The lid on top of a cleaning robot covers the dust container. It is opened by a finger at its back edge and must stay open by itself, 100° up. Origin on the hinge axis at mid-width, y backward, z up. The deck is at z = 2.4 and the finished top at 4.4. The opening in the top panel is 138.6 mm wide, from y = -6.2 to 120.3, with 12.3 mm rear corners. A finger dish, 36 mm wide and sunk 8 mm into the deck, runs from y = 112 to 136, under the lid's back edge; the panel is cut out over it. Bearings for the hinge, 4.64 mm in diameter, lie at x = ±68 to ±72.9, open upward until the panel is fitted. The deck is open across the lid's whole width, x = ±69.4, from y = -6.2 to 0.5, where the lid's front edge swings down, and has slots at x = ±65.6 to ±69.4, from y = -14.5 to 63. Below them stand fixed lugs, x = ±66 to ±69, with front faces at y = 10 and tops at z = -9. The container's cover ends at z = -0.5, and the lid must keep it from rising. Magnets, 6 x 1 mm, lie in the deck at x = ±30, y = 115. We build 50,000 a year.

Deck and panel leave 2 mm, so the lid is a 2 mm ABS plate, 138 x 124 mm, moulded with its hinge in one. Its front edge is at y = -4 and rounded, so it turns within the panel's opening.

Two side flanges, 3 mm thick, go through the deck's slots. They reach 8 mm below the axis and taper off over 62 mm, which stiffens the plate. Stubs, 4.4 mm thick and 3.5 mm long, drop into the bearings, and the panel traps them.

Ahead of the axis each flange ends in a heel, 14 mm long. At 100° the heels have swung down and meet the lugs, so the lid rests past upright under its own weight. The leverage is harsh: 2 N at the free edge puts about 22 N on the heels, hence their thickness.

Two ribs at x = ±40 end 0.2 mm above the container's cover and hold it down. Pockets 6.15 mm wide take magnets opposite those in the deck.

The model, in OpenSCAD:

```openscad
// Lid. Opened, it stands past centre with its heels on the fixed lugs. Shut, its ribs keep the dust container down.
//
// The origin here is on the floor under the robot's middle: the hinge axis lies at y = -30, z = 75.6.

$fn = 96;

eps = 0.01;
WALL = 2;
RIB_DRAFT = 0.6;
HEIGHT = 80;
LID_X = 69;
LID_FRONT = -34;
LID_BACK = 90;
LID_CORNER = 12;
LID_ROUND = 1;  // the top front edge
HINGE_Y = -30;
HINGE_Z = 75.6;
STUB_D = 4.4;
STUB_L = 3.5;
// the lid's side flanges, and their heels ahead of the hinge
CHEEK_T = 3;
CHEEK_DEPTH = 8;
CHEEK_L = 62;
HEEL_L = 14;
HEEL_R = 2;
LID_MAGNET_AT = [30, LID_BACK - 5];
LID_MAGNET = [6, 1];
BIN_TOP = 73.5;
BIN_WALL = 1.6;

under = HEIGHT - WALL;
low = HINGE_Z - CHEEK_DEPTH;
tip = HINGE_Y - HEEL_L;
heel_top = HINGE_Z - 0.4;

// A rectangle at z0, carried up to z1; its sides lean in by the draft on the way.
module block(x0, x1, y0, y1, z0, z1, draft = 0) {
    size = [x1 - x0, y1 - y0];
    lean = 2 * (z1 - z0) * tan(draft);
    translate([(x0 + x1) / 2, (y0 + y1) / 2, z0])
        linear_extrude(z1 - z0, scale = [1 - lean / size[0], 1 - lean / size[1]])
            square(size, center = true);
}

module lid_outline() {
    hull() {
        translate([-LID_X, LID_FRONT]) square([2 * LID_X, 1]);
        for (side = [-1, 1])
            translate([side * (LID_X - LID_CORNER), LID_BACK - LID_CORNER]) circle(LID_CORNER);
    }
}

// The flange seen from the side, as (y, z).
module cheek_outline() {
    polygon(concat(
        [[LID_FRONT, under + eps], [LID_FRONT, heel_top], [tip, heel_top]],
        [for (i = [0 : 24]) let (a = 180 + 90 * i / 24)
            [tip + HEEL_R + HEEL_R * cos(a), low + HEEL_R + HEEL_R * sin(a)]],
        [[HINGE_Y + 6, low], [HINGE_Y + CHEEK_L, under], [HINGE_Y + CHEEK_L, under + eps]]
    ));
}

// The flange seen from the front, as (x, z); it thins toward its lower edge.
module cheek_section() {
    lean = (under - low) * tan(RIB_DRAFT);
    polygon([
        [LID_X - CHEEK_T, under + eps], [LID_X - CHEEK_T, under],
        [LID_X - CHEEK_T + lean, low], [LID_X - lean, low],
        [LID_X, under], [LID_X, under + eps]
    ]);
}

module cheek() {
    intersection() {
        translate([LID_X - CHEEK_T - 1, 0, 0])
            rotate([90, 0, 90]) linear_extrude(CHEEK_T + 2) cheek_outline();
        translate([0, HINGE_Y + CHEEK_L + 1, 0])
            rotate([90, 0, 0]) linear_extrude(CHEEK_L + HEEL_L + 2) cheek_section();
    }
}

module stub() {
    translate([LID_X - 1, HINGE_Y, HINGE_Z])
        rotate([0, 90, 0]) cylinder(d = STUB_D, h = STUB_L + 1);
}

module front_rounding() {
    translate([-LID_X - 1, 0, 0])
        rotate([90, 0, 90]) linear_extrude(2 * LID_X + 2)
            difference() {
                translate([LID_FRONT - eps, HEIGHT - LID_ROUND]) square(LID_ROUND + eps);
                translate([LID_FRONT + LID_ROUND, HEIGHT - LID_ROUND]) circle(LID_ROUND);
            }
}

module lid() {
    difference() {
        union() {
            for (side = [0, 1]) mirror([side, 0, 0]) {
                cheek();
                stub();
                block(39.4, 40.6, -5, 35, BIN_TOP + BIN_WALL + 0.2, under + eps, -RIB_DRAFT);
            }
            translate([0, 0, under]) linear_extrude(WALL) lid_outline();
        }
        front_rounding();
        for (side = [-1, 1])
            translate([side * LID_MAGNET_AT[0], LID_MAGNET_AT[1], under - eps])
                cylinder(d = LID_MAGNET[0] + 0.15, h = LID_MAGNET[1] + 0.05 + eps);
    }
}

lid();
```
